The rear half of a 600 × 880 mm transport vehicle needs a skin, 200 a year, that comes off rearward for service although a cabinet stands 57 mm above it. Positions are from mid-length, centre and ground, in mm, with left and right as seen from in front of the vehicle. The skin spans heights 25 to 182 round a top plate that reaches 278 sideways and 402 back. It clears 140 mm wheels on the mid-length axle, whose outer faces lie at 288 and which rise 10 on their suspension, and a laser scanner, 80 square and turned along the corner's slant, that rises from 151 up through the top at 212 left, 354 back. M4 threads wait on both flanks at 88 and 205 back, 50 up, and at 88 back, 144 up, and on the end at ±120, 98 up. Charging parts on the end need 170 × 80 about the centre, from 45 up. The right flank takes an isolator with a 22 mm stem that pulls out with its handle, in the off position only (148 back, 139 up), and a stop button in a 49.4 mm cup (230 back, 94 up). Both rear corners carry lights, whose stubs enter the flanks at 334 back, 138 up (15.2 mm) and 280 back, 171 up (9.2 mm). A bumper lies along the foot, and its lead enters the right flank at 290 back, 37 up.

A shell 600 mm wide at 200 a year doesn't repay an injection mould, so it is vacuum-formed from ABS with a 3 mm wall, then routed, drilled and painted.

Forming asks for draft: the walls lean in by 1° up to 150 mm, then a bevel runs to the top, where the edge is rounded at 6 mm. The corners have 25 mm radii.

Removal shapes the top. It is cut away round the top plate with 1 mm to spare and is open toward mid-length, so the shell can slide out rearward once the isolator is off and its handle pulled out. Beside the scanner the cut edge runs lengthwise for the same reason, and the scanner stays in place.

The half arches reach about 74 mm from mid-length at axle height, and 151 mm up, round the 140 mm wheel. The end window is 213 × 86 mm. Further holes take eight 4.5 mm screw positions, the two switches, the light feeds and the bumper's lead.

The model, in CadQuery:

```python
"""Rear cover."""

import math
import cadquery as cq

CLEAR = {3: 3.4, 4: 4.5, 5: 5.5, 6: 6.6, 8: 9}
UP = (0, 0, 1)
BACK = (0, 1, 0)
PLAN = [(140, 440), (207, 421), (280, 352), (300, 322)]  # one corner of the plan that base and cabinet share
PLAN_TOP = [(134, 415), (196, 398), (266, 336), (297.2, 297)]  # the same at the top of the base's bevel
PLAN_R = 25
HALF_W, HALF_L = PLAN[-1][0], PLAN[0][1]
SKIRT_Z, CREASE_Z, BASE_TOP, COVER_T, COVER_EDGE, COVER_SPLIT = 25, 150, 182, 3, 6, 0.6
LEAN, ARCH_LIP = 1, 0.6  # draft of the formed covers, and the lip that is left where an arch is sawn open
TOP_PLAN = [(130, 402), (189, 386), (255, 328), (278, 294)]
ARCH = (73, 78)  # radius and centre height of the wheel arch
SIDES = (1, -1)
SCANNER_AT = (212, -354)
SCANNER = (80, 33)
PANEL_WINDOW = (213, 42, 128)
PANEL_SCREWS = (120, 98)
SIDE_SCREWS = [(88, 144), (88, 50), (205, 50)]
ISOLATOR_AT, SIDE_STOP_AT, STOP_CUP = (148, 139), (230, 94), (49.4, 14)
LIGHT_FEEDS = [(334, 138, 16, 276), (280, 171, 10, 291)]
BUMPER_LEAD = (290, 37, 4)  # y, z and diameter of the hole behind it for its leads
ISOLATOR_STEM = (22, 26)


def outline(workplane, points, radius=0):
    """A closed wire through the points (u, v) or (u, v, corner radius)."""
    marks = []
    for a, b, c in zip(points[-1:] + points[:-1], points, points[1:] + points[:1]):
        r, tip = b[2] if len(b) > 2 else radius, cq.Vector(*b[:2])
        u, v = (cq.Vector(*a[:2]) - tip).normalized(), (cq.Vector(*c[:2]) - tip).normalized()
        half = u.getAngle(v) / 2
        reach = r / math.tan(half)
        marks.append((tip + u * reach, tip + (u + v).normalized() * (r / math.sin(half) - r), tip + v * reach))
    start, middle, end = marks[0]
    wire = workplane.moveTo(start.x, start.y).threePointArc(middle, end)
    for start, middle, end in marks[1:]:
        wire = wire.lineTo(start.x, start.y).threePointArc(middle, end)
    return wire.close()


def inset(points, by):
    """The points moved to the left of their path (inward, if it runs anticlockwise), by one distance or by one for each leg."""
    count, shifted = len(points), []
    distances = by if isinstance(by, list) else [by] * count
    normals = [cq.Vector(p[1] - q[1], q[0] - p[0]).normalized() for p, q in zip(points, points[1:] + points[:1])]
    for k, p in enumerate(points):
        n, a, m, b = normals[k - 1], distances[k - 1], normals[k], distances[k]
        cosine = n.dot(m)
        shift = (n * (a - b * cosine) + m * (b - a * cosine)) * (1 / (1 - cosine**2))
        shifted.append((p[0] + shift.x, p[1] + shift.y))
    return shifted


def whole(quarter):
    """A plan from one of its corners, anticlockwise from the front right."""
    right = [(x, -y) for x, y in quarter] + quarter[::-1]
    return right + [(-x, -y) for x, y in right]


def plan(quarter, z, by=0, radius=PLAN_R):
    return outline(cq.Workplane("XY", origin=(0, 0, z)), inset(whole(quarter), by), radius - by)


def lean_at(z):
    return (z - SKIRT_Z) * math.tan(math.radians(LEAN))


def cover_body(by):
    """The base's skin, moved in by so much."""
    crease, crown = inset(whole(PLAN), lean_at(CREASE_Z)), whole(PLAN_TOP)
    bevels = []
    for a, b, c, d in zip(crease, crease[1:] + crease[:1], crown, crown[1:] + crown[:1]):
        a, b, c, d = (cq.Vector(*p) for p in (a, b, c, d))
        run = (b - a).normalized().cross(c + d - a - b).z / 2
        bevels.append(math.atan2(run, BASE_TOP - CREASE_Z))
    rows = [(SKIRT_Z - 10, by + lean_at(SKIRT_Z - 10)), (CREASE_Z - by * math.tan(max(bevels) / 2), by + lean_at(CREASE_Z))]
    wires = [plan(PLAN, z, inward).val() for z, inward in rows]
    top = outline(
        cq.Workplane("XY", origin=(0, 0, BASE_TOP - by)),
        inset(crown, [by * (1 / math.cos(b) - math.tan(b)) for b in bevels]),
        PLAN_R - by,
    )
    body = cq.Workplane(obj=cq.Solid.makeLoft([*wires, top.val()], True))
    return body.faces(">Z").edges().fillet(COVER_EDGE - by)


FACET = cq.Vector(PLAN[2][0] - PLAN[1][0], PLAN[1][1] - PLAN[2][1]).normalized()


def scanner_notch():
    """Behind the scanner its edge runs lengthwise, so that the cover can be drawn off the end."""
    half, flank = SCANNER[0] / 2 + 1, 2 - SCANNER[0] / 2
    behind = (half + 70 * FACET.y, flank + 70 * FACET.x)
    points = [(-half, -60), (half, -60), (half, flank), behind, (-half - 9, behind[1]), (-half - 9, -18), (-half, -42)]
    plane = cq.Plane(origin=(*SCANNER_AT, CREASE_Z - 1), xDir=FACET, normal=UP)
    return outline(cq.Workplane(plane), points, 7).extrude(BASE_TOP)


def panel_window():
    w, low, high = PANEL_WINDOW
    return (
        cq.Workplane("XZ", origin=(0, -HALF_L, (low + high) / 2))
        .rect(w, high - low)
        .extrude(10, both=True)
        .edges("|Y")
        .fillet(8)
    )


def arch(grow=0):
    r, top = ARCH[0] + grow, sum(ARCH) + grow
    return outline(cq.Workplane("YZ"), [(-r - 3, 0, 7), (r + 3, 0, 7), (r - 2, top, r - 2), (2 - r, top, r - 2)])


def drill(at, along, d, depth):
    """The cutter of a hole, which starts 1 mm outside."""
    along = cq.Vector(*along)
    return cq.Solid.makeCylinder(d / 2, depth + 1, cq.Vector(*at) - along, along)


def cover_holes():
    """On the cover as it lies at the front; the rear one is turned round, so its switches are on its own left."""
    flanks = [(side, *p, CLEAR[4], COVER_T + 1) for side in SIDES for p in SIDE_SCREWS]
    flanks += [(side, y, z, d, HALF_W - x) for side in SIDES for y, z, d, x in LIGHT_FEEDS]
    flanks += [(-1, *ISOLATOR_AT, ISOLATOR_STEM[0] + 0.5, COVER_T + 1), (-1, *SIDE_STOP_AT, STOP_CUP[0] + 0.6, COVER_T + 2)]
    flanks += [(-1, *BUMPER_LEAD, COVER_T + 1)]
    end = [
        drill((side * PANEL_SCREWS[0], lean_at(PANEL_SCREWS[1]) - HALF_L, PANEL_SCREWS[1]), BACK, CLEAR[4], COVER_T + 1)
        for side in SIDES
    ]
    return end + [drill((side * (HALF_W - lean_at(z)), -y, z), (-side, 0, 0), d, depth) for side, y, z, d, depth in flanks]


cover = (
    cover_body(0)
    .union(arch(COVER_T).extrude(HALF_W + ARCH_LIP, both=True))
    .cut(cover_body(COVER_T))
    .intersect(
        cq.Workplane("XY")
        .box(3 * HALF_W, 2 * HALF_L, BASE_TOP, centered=(True, False, False))
        .translate((0, -COVER_SPLIT - 2 * HALF_L, SKIRT_Z))
    )
    .cut(plan(TOP_PLAN, BASE_TOP + 1, -1).extrude(-COVER_T - 2))
    .cut(scanner_notch())
    .cut(panel_window())
    .cut(arch().extrude(1000, both=True))
)
for hole in cover_holes():
    cover = cover.cut(hole)

result = cover
```
